- Holds the outer ring of a motor's front bearing against its shoulder, from behind.
- Datum: shaft axis and the bearing's rear face; angles from the horizontal.
- Bearing: outer ring 62, standing 0.2 proud of the hub. Its inner ring, 40 across at the shoulder, and a 37 shaft collar turn.
- Hub: four 4.5 holes on an 80 circle from 45°, with the screws put in from the front, where the heads stay reachable. Two blind holes, 4.2 wide and 2.8 deep, on a 71 circle at 15 and 195°, for locating.
- Thrust: 98 N, either way.
- Live coils lie behind, over teeth every 30° from 0°: 7.7 back from radius 39.5, 6.4 back from radius 42.6, 5 back from radius 46. Keep 3 mm off.
- A year's need is 10,000.

The screws come from the front, and in the closed motor nobody can hold nuts behind, so the plate itself has to be the nut. In S355, 4 mm thick, an M4 thread has nearly six turns. It is blanked in a die, then tapped and zinc-plated.

Because the ring stands 0.2 proud, the plate bears on the ring before the hub and really squeezes it. The 44 hole clears the turning inner ring by 2 mm all round.

The disc is only 81 across, to stay 3 mm from the coils. The screws on the 80 circle need more metal, so four ears 10 wide reach out there; at 45° they fall between two teeth, where the coils curve away.

Two pegs, 4 mm across and 2 high, are half-sheared out of the plate in the same die. They drop into the hub's blind holes and line up the threads, with no loose dowels.

CAD program (FreeCAD, mm):

```python
"""Clamp plate. Z runs forward along the shaft; z = 0 is the plate's rear face, 4 behind the bearing's rear face."""

import math
import FreeCAD as App
import Part
from FreeCAD import Vector

CLAMP_PCD = 80
CLAMP_PEG_PCD = 71
CLAMP_PEG_ANGLE = 15
CLAMP_PEG_D = 4
CLAMP_PEG_H = 2
CLAMP_T, CLAMP_D, CLAMP_HOLE, CLAMP_EAR_D = 4, 81, 44, 10
EAR_FILLET = 3


def polar(r, angle):
    return r * math.cos(math.radians(angle)), r * math.sin(math.radians(angle))


def circle_of(pcd, first, count=4):
    return [polar(pcd / 2, first + k * 360 / count) for k in range(count)]


CLAMP_SCREWS = circle_of(CLAMP_PCD, 45)
CLAMP_PEGS = circle_of(CLAMP_PEG_PCD, CLAMP_PEG_ANGLE, 2)


def discs(points, d, z, h):
    return [Part.makeCylinder(d / 2, h, Vector(x, y, z)) for x, y in points]


def arc(a, b, c):
    return Part.Arc(a, b, c).toShape()


def flip(v):
    return Vector(v.x, -v.y, v.z)


def clamp_plate_face():
    # one ear on +x, with the fillets that blend it into the disc
    r, ear_r, ear_x = CLAMP_D / 2, CLAMP_EAR_D / 2, CLAMP_PCD / 2
    to_disc, to_ear = r + EAR_FILLET, ear_r + EAR_FILLET
    x = (to_disc**2 - to_ear**2 + ear_x**2) / (2 * ear_x)
    centre = Vector(x, math.sqrt(to_disc**2 - x**2), 0)
    ear = Vector(ear_x, 0, 0)
    on_disc = centre * (r / to_disc)
    on_ear = ear + (centre - ear) * (ear_r / to_ear)
    middle = centre + (on_disc + on_ear - centre * 2).normalize() * EAR_FILLET

    quarter = [
        arc(flip(on_disc), flip(middle), flip(on_ear)),
        arc(flip(on_ear), Vector(ear_x + ear_r, 0, 0), on_ear),
        arc(on_ear, middle, on_disc),
        # the disc's rim, up to the next ear
        arc(on_disc, Vector(*polar(r, 45), 0), Vector(on_disc.y, on_disc.x, 0)),
    ]
    edges = []
    for angle in (45, 135, 225, 315):
        edges += [e.rotated(Vector(0, 0, 0), Vector(0, 0, 1), angle) for e in quarter]
    return Part.Face(Part.Wire(edges))


plate = clamp_plate_face().extrude(Vector(0, 0, CLAMP_T))
plate = plate.cut(Part.makeCylinder(CLAMP_HOLE / 2, CLAMP_T))
plate = plate.cut(discs(CLAMP_SCREWS, 4, 0, CLAMP_T))
# two half-sheared pegs
plate = plate.fuse(discs(CLAMP_PEGS, CLAMP_PEG_D, CLAMP_T, CLAMP_PEG_H)).removeSplitter()
plate = plate.cut(discs(CLAMP_PEGS, CLAMP_PEG_D, 0, CLAMP_PEG_H))

result = plate
Part.show(result)
```
